A blower's 160 mm drum wheel has 36 identical blades, which makes 720,000 a year. It runs at 2,880 rpm, clockwise seen from the inlet. It must raise 600 Pa at only 24 m/s rim speed, so the blades have to throw air forward, ahead of the rim.

Each blade spans from a drive disc to an end ring, both 0.7 mm thick with inner faces 62 mm apart. The blades alone tie the two together, and none may work loose or change its angle. Disc and ring have matching slots, 2.5 × 0.7 mm, two per blade. From the wheel's axis, with x outward and y along the travel, their middles are at (70.3, -1.1) and (77.2, 2.1). Their long axes turn 2.5° and 47.5° from x toward y.

The blades share 0.56 N m. Stay within the wheel's 80 mm radius; a fixed inlet mouth begins 3.3 mm beyond the ring. The air is at -25 to +50 °C.

At 720,000 a year the blade should fall ready to fit from a strip. It is stamped from 0.6 mm galvanised DX51D and curved by one tool radius, 7 mm inside. Two 45° bends with a 2 mm flat between them turn it through 90°. Its hollow side faces the travel, and its outer edge points 70° from x toward y, which throws the air forward.

Two lugs at each end, 7.6 mm apart, enter the slots. A single lug would let the blade's angle follow the play in its slot; two that far apart hold it. Each lug is 2 mm wide and passes through the 0.7 mm sheet. Its end is upset to a head 1.3 mm across, which cannot draw back through the 0.7 mm slot. The heads stand 0.4 mm proud, well short of the inlet mouth.

Spin is the main load. The blade weighs about 4.5 g: 0.0045 × 0.074 × 302² = 30 N. Over four lugs of 2 × 0.6 mm that is 30 / 4.8 = 6 MPa, so lugs this small are enough.

The part in build123d (millimetres):

```python
"""Blade. Two lugs at each end set its angle in close slots, and are upset behind them.

The origin is the middle of the blade, 74 mm out from the wheel's axis. Z lies along that axis.
X is turned 25 degrees from outward toward the travel, and the hollow side, -Y, faces the travel.
"""

from math import cos, radians, sin, tan
from build123d import *

WHEEL_W = 62
WHEEL_T = 0.7
BLADE_T, BLADE_FLAT, BLADE_R, BLADE_BEND, BLADE_LIP = 0.6, 2, 7, 45, 1
LUG_W = 2
LUG_HEAD = (2.4, 1.3, 0.4)
ON_FLOOR = (Align.CENTER, Align.CENTER, Align.MIN)


def polar(r, angle, centre=(0, 0)):
    return centre[0] + r * cos(radians(angle)), centre[1] + r * sin(radians(angle))


BLADE_MID = BLADE_R + BLADE_T / 2
LUG_PLACES = [Pos(side * BLADE_FLAT / 2, -BLADE_MID) * Rot(Z=-side * BLADE_BEND / 2) * Pos(0, BLADE_MID) for side in (1, -1)]


def scoop(length):
    """The blade's curve, hollow toward -Y."""
    corner = BLADE_FLAT / 2 + BLADE_MID * tan(radians(BLADE_BEND / 2))
    tip = polar(corner - BLADE_FLAT / 2 + BLADE_LIP, -BLADE_BEND, (corner, 0))
    with BuildPart() as strip:
        with BuildSketch():
            with BuildLine():
                FilletPolyline((-tip[0], tip[1]), (-corner, 0), (corner, 0), tip, radius=BLADE_MID)
            trace(line_width=BLADE_T)
        extrude(amount=length / 2, both=True)
    return strip.part


body, long = scoop(WHEEL_W), scoop(WHEEL_W + 2 * WHEEL_T)
with BuildPart() as blade:
    with Locations(*LUG_PLACES):
        Box(LUG_W, LUG_W, 2 * WHEEL_W)
    add(long, mode=Mode.INTERSECT)
    add(body)
    with Locations(*[Pos(Z=WHEEL_W / 2 + WHEEL_T) * place for place in LUG_PLACES]):
        heads = Box(*LUG_HEAD, align=ON_FLOOR)
    mirror(heads, Plane.XY)

result = blade.part
```
